Small rollers press a cleaning robot's track onto the glass between its end wheels. Each turns on a fixed axle that stands out from the robot's side.

Datum: outer face of the side plate, outward positive.
- The plate is 8 mm thick with a 10 mm hole. Behind it lies a 2 mm wall with a 5.5 mm hole, open to a screwdriver.
- The roller runs from +12 to +85 mm, with a 6000 bearing (10 × 26 × 8) flush at each end. The inner rings measure 15.1 mm outside.
- The roller must come off from outside, and its retainer must not squeeze the bearings.
- Load: 200 N across the axle at +48.5 mm, which covers half the robot's weight, 162 N, when it tips over a module's edge.
- Dust, dew and sun.
- 1,200 a year.

I turn the axle in one piece from 303 stainless, which cuts cleanly and needs no coating on the bearing seats.

An 18 mm collar stands against the plate and resists tipping. The spigot behind it is 7.8 mm long, 0.2 mm short of the plate's thickness, so the M5 screw from inside pulls the collar tight. Before the first bearing the collar steps down to 14 mm, and touches only the inner ring.

The journal is 10 mm. At the step, 200 N on a 36.5 mm lever gives 74 MPa. If the drilled spigot had to carry the moment without the collar's help, it would see about 105 MPa, still moderate for this steel.

The outer end is tapped M5 for a screw and washer. It stands 0.2 mm beyond the bearing, so the screw tightens on the axle and leaves the bearings free.

The model, in build123d:

```python
"""Roller axle.

z runs outward from the robot's middle; the side plate's outer face lies at z = 186 (PLATE_OUT).
"""

from build123d import *

PITCH = {3: 0.5, 4: 0.7, 5: 0.8, 6: 1, 8: 1.25}  # metric coarse threads
LEAD_IN = 0.5
TRACK_IN, TRACK_W = 197, 75
ROLLER_IN = TRACK_IN + 1
ROLLER_W = TRACK_W - 2
ROLLER_COLLAR, ROLLER_SHOULDER = 18, 14
B6000 = (10, 26, 8, 15.1)
TUB_Y = 178
PLATE_T = 8
PLATE_OUT = TUB_Y + PLATE_T
DOWN = (Align.CENTER, Align.CENTER, Align.MAX)
X, Y, Z = Vector(1, 0, 0), Vector(0, 1, 0), Vector(0, 0, 1)


def at(point, axis=Z, across=None):
    """A place at point whose z lies along axis."""
    axis = Vector(axis)
    return Location(Plane(origin=point, z_dir=axis, x_dir=across or (Y if abs(axis.X) > 0.9 else X)))


def holes(points, out, d, depth):
    """Holes that go in at points on a face that looks along out."""
    with Locations(*[at(p, out) for p in points]):
        Cylinder(d / 2, depth, align=DOWN, mode=Mode.SUBTRACT)


def blind_threads(points, out, m, depth):
    """Tapped holes, with the core drilled three pitches deeper."""
    holes(points, out, m, depth)
    holes(points, out, m - PITCH[m], depth + 3 * PITCH[m])


def outline(points, plane=Plane.XY, radius=0):
    """A polygon as a sketch, its corners rounded."""
    with BuildSketch(plane) as sketch:
        Polygon(*points, align=None)
        if radius:
            fillet(sketch.vertices(), radius)
    return sketch.sketch


def half_section(points):
    """Points (radius, z) as a sketch to revolve about z."""
    return outline(points, Plane.XZ)


ROLLER_OUT = ROLLER_IN + ROLLER_W
AXLE_START, AXLE_END, AXLE_TAP = TUB_Y + 0.2, ROLLER_OUT + 0.2, 12  # end play, so that the screw doesn't load the bearings
ROLLER_AXLE = [(0, AXLE_START), (B6000[0] / 2 - LEAD_IN, AXLE_START), (B6000[0] / 2 - 0.02, AXLE_START + LEAD_IN), (B6000[0] / 2 - 0.02, PLATE_OUT), (ROLLER_COLLAR / 2, PLATE_OUT),
               (ROLLER_COLLAR / 2, ROLLER_IN - 2), (ROLLER_SHOULDER / 2, ROLLER_IN - 2), (ROLLER_SHOULDER / 2, ROLLER_IN), (B6000[0] / 2, ROLLER_IN),
               (B6000[0] / 2, AXLE_END - LEAD_IN), (B6000[0] / 2 - LEAD_IN, AXLE_END), (0, AXLE_END)]

with BuildPart() as axle:
    revolve(half_section(ROLLER_AXLE), Axis.Z)
    blind_threads([(0, 0, AXLE_START)], -Z, 5, AXLE_TAP)
    blind_threads([(0, 0, AXLE_END)], Z, 5, AXLE_TAP)

result = axle.part
```
